The lead of a small servo leaves through the end wall, and a tug on it must not reach the solder joints inside. Parcels get dropped and users pull on the cable.

The wall is 0.95 mm thick. Its opening is 5.8 x 2.6 mm with 0.6 mm corners, and is split between two case halves that close on your part from above and below. The lead is a flat ribbon of three cores, each 1.25 mm, side by side. It is threaded through before the plug is fitted.

The servo is tilted into its chassis with the lead attached, so stay within 4 mm of the outer face. Inside there is 2 mm of free depth. It should also keep dust out. Please plan for 300,000 a year.

The case halves close on this part, so they can do the gripping. I mould it in TPE, which yields under the clamp and presses on the ribbon.

The neck is 3.0 mm high in a 2.6 mm opening. Closing the case squeezes it by 0.4 mm, closes the gap and tightens the slot on the lead. That slot is 1.1 mm high against 1.25 mm cores, so it grips even before the case is shut.

The neck is 1 mm long for the 0.95 mm wall. Flanges of 7.0 x 3.8 mm on both sides stand 0.6 mm over the opening all round and stop the grommet from being pulled out or pushed in. The inner one is 1 mm thick.

The outer one continues as a body 3.5 mm long that tapers by 10 degrees. It becomes softer toward its end, so the lead bends gradually, and it stays within the 4 mm allowed.

The model, in build123d:

```python
"""Grommet. Its neck lies in the case's notch from x = 0, between an inner flange and the tapered strain relief."""

from build123d import *

EDGE = 0.6
RIB = 1
CORE_D = 1.25
LEAD_SLOT, PINCH = 1.1, 0.4  # the grommet's slot grips the lead, and the case pinches its neck
GROMMET_NECK = 1
NOTCH_WIDTH, NOTCH_HEIGHT, GROMMET_FLANGE, GROMMET_LENGTH, GROMMET_TAPER = 5.8, 2.6, 0.6, 3.5, 10

wide, high = NOTCH_WIDTH + 2 * GROMMET_FLANGE, NOTCH_HEIGHT + 2 * GROMMET_FLANGE
with BuildPart() as grommet:
    with BuildSketch(Plane.YZ):
        RectangleRounded(NOTCH_WIDTH, NOTCH_HEIGHT + PINCH, EDGE)
    extrude(amount=GROMMET_NECK)
    with BuildSketch(Plane.YZ):
        RectangleRounded(wide, high, RIB)
    extrude(amount=-RIB)
    with BuildSketch(Plane.YZ.offset(GROMMET_NECK)):
        RectangleRounded(wide, high, RIB)
    extrude(amount=GROMMET_LENGTH, taper=GROMMET_TAPER)
    with BuildSketch(Plane.YZ):
        SlotCenterToCenter(2 * CORE_D, LEAD_SLOT)
    extrude(amount=GROMMET_NECK + GROMMET_LENGTH, both=True, mode=Mode.SUBTRACT)

result = grommet.part
```
